Inside a robot's base, a bundle of cables 24 mm across lies in a coil that winds up as the robot turns. One end of the coil has to stay put, and this part holds it.

It hangs from the underside of the base's deck, where there are two M5 threads on a line 105 mm from the robot's axis, 14 mm apart across the radius. The bundle's centre must be held 103 mm from the axis and 56 mm below the deck, with the bundle running square to the radius. An ordinary cable tie goes round it. The base's wall is about 130 mm from the axis.

Fitters tug on cables, so allow 100 N in any direction. It is dry in there, but not heated. 600 a year.

The threads are above the bundle and almost in line with it, so an angle does the job: a short foot under the deck and a 68 mm leg hanging outside the bundle. The leg's outer face is 118 mm from the axis, which puts the 24 mm bundle at 103 and leaves about 12 to the wall.

It is laser cut from 3 mm S235, bent once and zinc plated. A 100 N pull toward the axis acts 50 mm below the bend. On a strip 26 × 3 mm that gives 5,000 / 39 = about 130 MPa, and 2 mm sheet would reach 290 and yield.

Two slots of 12 × 4 mm, 12 mm apart, let the tie pass through the leg and round the bundle, so it can't slide off. The screw holes are 13 mm from the leg's outer face, which keeps the M5 heads clear of the bend.

The model, in FreeCAD:

```python
"""Tie bracket, drawn upside down: z points down from the deck's underside, and x from the leg's outer face toward the robot's axis."""

import math
import FreeCAD as App
import Part
from FreeCAD import Vector

PX = Vector(1, 0, 0)
PY = Vector(0, 1, 0)
PZ = Vector(0, 0, 1)
CLEAR = {3: 3.4, 4: 4.5, 5: 5.5, 6: 6.6, 8: 9, 10: 11, 16: 18}
TIE_HOLES, TIE_LEG, TIE_W, TIE_T, TIE_FOOT = 14, 68, 26, 3, 13  # tie bracket
TIE_BACK = 12


def bent_sheet(width, thickness, length, leg):
    """A foot on z = 0, a bend of one thickness' radius and its leg."""
    y = -width / 2
    centre = 2 * thickness
    spot = lambda r, t: Vector(centre - r * math.sin(t), y, centre - r * math.cos(t))
    inner = [spot(thickness, t) for t in (0, math.pi / 4, math.pi / 2)]
    outer = [spot(2 * thickness, t) for t in (math.pi / 2, math.pi / 4, 0)]
    profile = Part.Wire([
        Part.LineSegment(Vector(length, y, thickness), inner[0]).toShape(),
        Part.Arc(*inner).toShape(),
        Part.LineSegment(inner[2], Vector(thickness, y, leg)).toShape(),
        Part.LineSegment(Vector(thickness, y, leg), Vector(0, y, leg)).toShape(),
        Part.LineSegment(Vector(0, y, leg), outer[0]).toShape(),
        Part.Arc(*outer).toShape(),
        Part.LineSegment(outer[2], Vector(length, y, 0)).toShape(),
        Part.LineSegment(Vector(length, y, 0), Vector(length, y, thickness)).toShape(),
    ])
    return Part.Face(profile).extrude(PY * width)


def tie_slots(leg):
    """Across, along the leg, and the size of each."""
    return [(0, leg - TIE_BACK + s * 6, 12, 4) for s in (1, -1)]


width = TIE_W
thickness = TIE_T
screws = TIE_HOLES
leg = TIE_LEG
windows = tie_slots(TIE_LEG)

foot_end = TIE_FOOT + 7
piece = bent_sheet(width, thickness, foot_end, leg)
corners = [
    e for e in piece.Edges
    if abs(e.CenterOfMass.x - foot_end) < 1e-4 and abs(e.CenterOfMass.z - thickness / 2) < 1e-4
]
piece = piece.makeFillet(3, corners)

cuts = [
    Part.makeCylinder(CLEAR[5] / 2, thickness + 2, Vector(TIE_FOOT, s * screws / 2, -1), PZ)
    for s in (-1, 1)
]
for y, z, across, along in windows:
    window = Part.makeBox(thickness, across, along, Vector(0, y - across / 2, z - along / 2))
    cuts.append(window.makeFillet(0.5, [e for e in window.Edges if abs(e.tangentAt(e.FirstParameter).dot(PX)) > 0.9]))

result = piece.cut(cuts).removeSplitter()
Part.show(result)
```
